- Mounts a small servo beside the hollow shaft that it drives by toothed belt, inside a robot's elbow.
- Datum: the hollow shaft's axis; X across, Y up.
- Motor: 60 mm square, pilot Ø50 × 3, four holes for M5 on Ø70, flange 7 mm thick. Its axis is at (0, −54.2).
- Support: two posts, 8 mm across flats, with M5 threads at (±36, −8).
- The belt must be tensioned by moving the motor up or down by at least 1 mm. Peak belt pull is 77 N.
- Four cables in a Ø19 bundle pass along the datum axis.
- A cast barrel wall lies 91.5 mm below that axis.
- Dry, closed space.
- One per robot, 300 a year.

The plate is flat, so laser cutting gives everything except the threads. Steel 5 mm thick lets the motor's M5 screws engage over 5 mm without nuts. It is stiff enough for 77 N of belt pull.

A 50.3 mm hole takes the motor's pilot. The motor is fixed to the plate, and the plate moves on the posts: two upright slots, 5.5 mm wide, allow 1.5 mm each way for tensioning.

The outline follows the neighbours. The lower part is 62 mm wide, just over the motor, and ends 84.7 mm below the shaft's axis, clear of the barrel. Ears of 8 mm radius reach out to the posts. Between them the top edge is hollowed to 18 mm radius about the axis, so the cable bundle passes with 8.5 mm to spare. Zinc plating protects the cut edges.

CAD program (OpenSCAD, mm):

```openscad
// J4 motor plate.

$fn = 96;

CLEARANCE_5 = 5.5;

// 60 mm servo
SERVO_FRAME = 60;
SERVO_PILOT = 50;
SERVO_CIRCLE = 70;
SERVO_SCREW = 5;

J4_CENTRES = 54.2;
POST_SPOTS = [[-36, -8], [36, -8]];
J4_PLATE_T = 5;

side = SERVO_FRAME / 2 + 1;
low = -J4_CENTRES - SERVO_FRAME / 2 - 0.5;
ear = 8;
post_x = POST_SPOTS[1][0];
post_y = POST_SPOTS[1][1];

half = [
    [side - 3, low + 3, 3],
    [side + 4, post_y - 14, -4],
    [post_x, post_y - 2, ear],
    [post_x, post_y + 1, ear],
    [27, post_y + 5, 4]
];

function turn(a) = a - 360 * floor(a / 360);

// Direction of the normal to the common tangent from circle p to circle q
function normal(p, q) =
    atan2(q[1] - p[1], q[0] - p[0])
    - acos((p[2] - q[2]) / norm([q[0] - p[0], q[1] - p[1]]));

function arc(c, a, sweep) =
    let (steps = max(2, ceil($fn * abs(sweep) / 360)))
    [for (i = [0 : steps])
        let (t = a + sweep * i / steps)
        [c[0] + c[2] * cos(t), c[1] + c[2] * sin(t)]];

// The face inside arcs (x, y, r) and their common tangents, counterclockwise; a negative r is a hollow.
module outline(circles) {
    n = len(circles);
    normals = [for (k = [0 : n - 1]) normal(circles[k], circles[(k + 1) % n])];
    polygon([
        for (k = [0 : n - 1])
            let (
                a = normals[(k + n - 1) % n],
                b = normals[k],
                sweep = circles[k][2] > 0 ? turn(b - a) : -turn(a - b)
            )
            each arc(circles[k], a, sweep)
    ]);
}

module slot(d, play, angle = 0) {
    rotate(angle)
        hull()
            for (x = [-play, play])
                translate([x, 0]) circle(d = d);
}

module shape() {
    outline(concat(
        half,
        [[0, 0, -18]],
        [for (k = [len(half) - 1 : -1 : 0]) [-half[k][0], half[k][1], half[k][2]]]
    ));
}

linear_extrude(J4_PLATE_T)
    difference() {
        shape();

        for (p = POST_SPOTS)
            translate(p) slot(CLEARANCE_5, 1.5, 90);

        translate([0, -J4_CENTRES]) {
            circle(d = SERVO_PILOT + 0.3);
            for (a = [45 : 90 : 315])
                rotate(a) translate([SERVO_CIRCLE / 2, 0]) circle(d = SERVO_SCREW);
        }
    }
```
